Each of a spray drone's four arms carries a motor controller that needs a cover against rain, spray and knocks, without losing its cooling: it gives off 45 W, and the rotor blows air down on it. Positions are from the rotor's axis and the arm's centreline. The arm is a 50 mm tube. The controller, 88 × 46 mm, is potted and has cooling fins across its top. It is centred 122 mm inboard on a plate 50 mm wide; it stands from 36 to 70 mm above the centreline and has two M3 threads in its top, 39 mm either way along the arm. Its three motor leads leave toward the motor, which is 110 mm across. Folded blades pass over the arm, so stay below 85 mm. The yearly need is 2,000.

At 2,000 a year a mould pays, and PA6-GF30 stands knocks and the controller's warmth. The hood is a 2 mm shell, 126 mm long and 66 mm wide at its skirts, and ends 3 mm short of the motor. Its sides lean in by 3°, so it leaves the mould easily, and bevels take off the upper corners.

Cooling sets the openings. A 66 × 32 mm vent in the roof lets the rotor's air down onto the controller. It leaves under the skirts, which stand about 5 mm off the plate's edges. The controller is potted, so water that enters with the air runs out the same way. The end toward the motor is open for the leads.

The roof is at 76 mm. Two hollow bosses reach down to the controller's top and take M3 screws. At the inboard end a 12 mm lip follows the tube's upper side, where a band straps it down so that the long shell can't flutter.

The part in CadQuery (millimetres):

```python
"""Controller hood."""

import math
import cadquery as cq

SIDES = (1, -1)
CLEAR = {3: 3.4, 4: 4.5, 5: 5.5, 6: 6.6}  # clearance holes by thread
SHUT_OFF = 4  # where a mould's halves close on each other
TUBE_D = 50
MOUNT_TOP = 33
PLATE_T = 3
MOTOR_Z = MOUNT_TOP + PLATE_T
ESC_X = -122
ESC = (88, 46, 34)
HOOD_SCREW = 39
HOOD_VENT = (66, 32)  # lets the rotor's wash down between the fins and out under the skirts: 1.5 W/K for 45 W
HOOD_FROM, HOOD_TO, HOOD_HALF, HOOD_SKIRT, HOOD_EAVES, HOOD_TOP, HOOD_WALL, HOOD_LIP = -184, -58, 33, 22, 62, 76, 2, 12


def tan(degrees):
    return math.tan(math.radians(degrees))


def mirrored(half):
    """A plan outline from its +x half."""
    return [*half, *[(-x, y) for x, y in reversed(half)]]


def along_tube(radius, start, end):
    return cq.Workplane("YZ", origin=(start, 0, 0)).circle(radius).extrude(end - start)


HOOD_SCREWS = [(ESC_X + s * HOOD_SCREW, 0) for s in SIDES]

LIP_Z = 14  # lower edge of the lip that the band straps to the tube


def flank(reach, eaves, inset):
    """Corners, bottom to top, of a drafted wall that breaks into a sloping roof at the eaves, set in by inset."""
    draft, slope = tan(3), 0.8
    wall = reach - inset * math.hypot(1, draft) + draft * HOOD_SKIRT  # both lines' reach at z = 0
    roof = reach - 2 - inset * math.hypot(1, slope) + slope * eaves
    bottom, knee, top = LIP_Z - inset, (roof - wall) / (slope - draft), HOOD_TOP - inset
    return [(wall - draft * bottom, bottom), (wall - draft * knee, knee), (roof - slope * top, top)]


def hood_form(inset):
    bottom, top = LIP_Z - inset, HOOD_TOP - inset
    back = HOOD_FROM + inset * math.hypot(1, tan(3))
    ends = [
        *flank(HOOD_TO, HOOD_EAVES - 4, inset),
        (back + tan(3) * (top - HOOD_SKIRT), top),
        (back + tan(3) * (bottom - HOOD_SKIRT), bottom),
    ]
    across = cq.Workplane("YZ").polyline(mirrored(flank(HOOD_HALF, HOOD_EAVES, inset))).close().extrude(300, both=True)
    along = cq.Workplane("XZ").polyline(ends).close().extrude(100, both=True)
    return across.intersect(along)


def hood_outside():
    start, end, high = HOOD_FROM - HOOD_LIP, HOOD_FROM + 1.5, TUBE_D
    trim = (
        cq.Workplane("XZ")
        .polyline([(start, LIP_Z), (end + 1, LIP_Z), (end + 1, high), (start + tan(SHUT_OFF) * (high - LIP_Z), high)])
        .close()
        .extrude(TUBE_D, both=True)
    )
    lip = along_tube(TUBE_D / 2 + HOOD_WALL, start, end).intersect(trim)
    return hood_form(0).union(lip)


def make_controller_hood():
    doorway = (
        cq.Workplane("YZ", origin=(HOOD_TO + 1, 0, 0))
        .polyline(mirrored([(HOOD_HALF - 3, LIP_Z), (HOOD_HALF - 6, 54)]))
        .close()
        .extrude(-8)
    )
    below_skirt = (
        cq.Workplane("XZ")
        .polyline([(HOOD_FROM + 4, LIP_Z), (HOOD_FROM + 12, HOOD_SKIRT), (HOOD_TO + 2, HOOD_SKIRT), (HOOD_TO + 2, LIP_Z)])
        .close()
        .extrude(HOOD_HALF + 2, both=True)
    )
    post = cq.Solid.makeCone(3.4, 3.7, HOOD_TOP - MOTOR_Z - ESC[2] - 1)
    posts = (
        cq.Workplane("XY", origin=(0, 0, MOTOR_Z + ESC[2]))
        .pushPoints(HOOD_SCREWS)
        .eachpoint(lambda loc: post.moved(loc), useLocalCoordinates=True)
    )
    screw_holes = cq.Workplane("XY", origin=(0, 0, HOOD_TOP)).pushPoints(HOOD_SCREWS).circle(CLEAR[3] / 2).extrude(-8)
    vent = cq.Workplane("XY", origin=(ESC_X, 0, HOOD_TOP)).rect(*HOOD_VENT).extrude(-HOOD_WALL).edges("|Z").fillet(5)
    return (
        hood_outside()
        .cut(hood_form(HOOD_WALL))
        .cut(along_tube(TUBE_D / 2, HOOD_FROM - 20, HOOD_FROM + 8))
        .cut(doorway)
        .cut(below_skirt)
        .union(posts)
        .cut(screw_holes)
        .cut(vent)
    )


result = make_controller_hood()
```
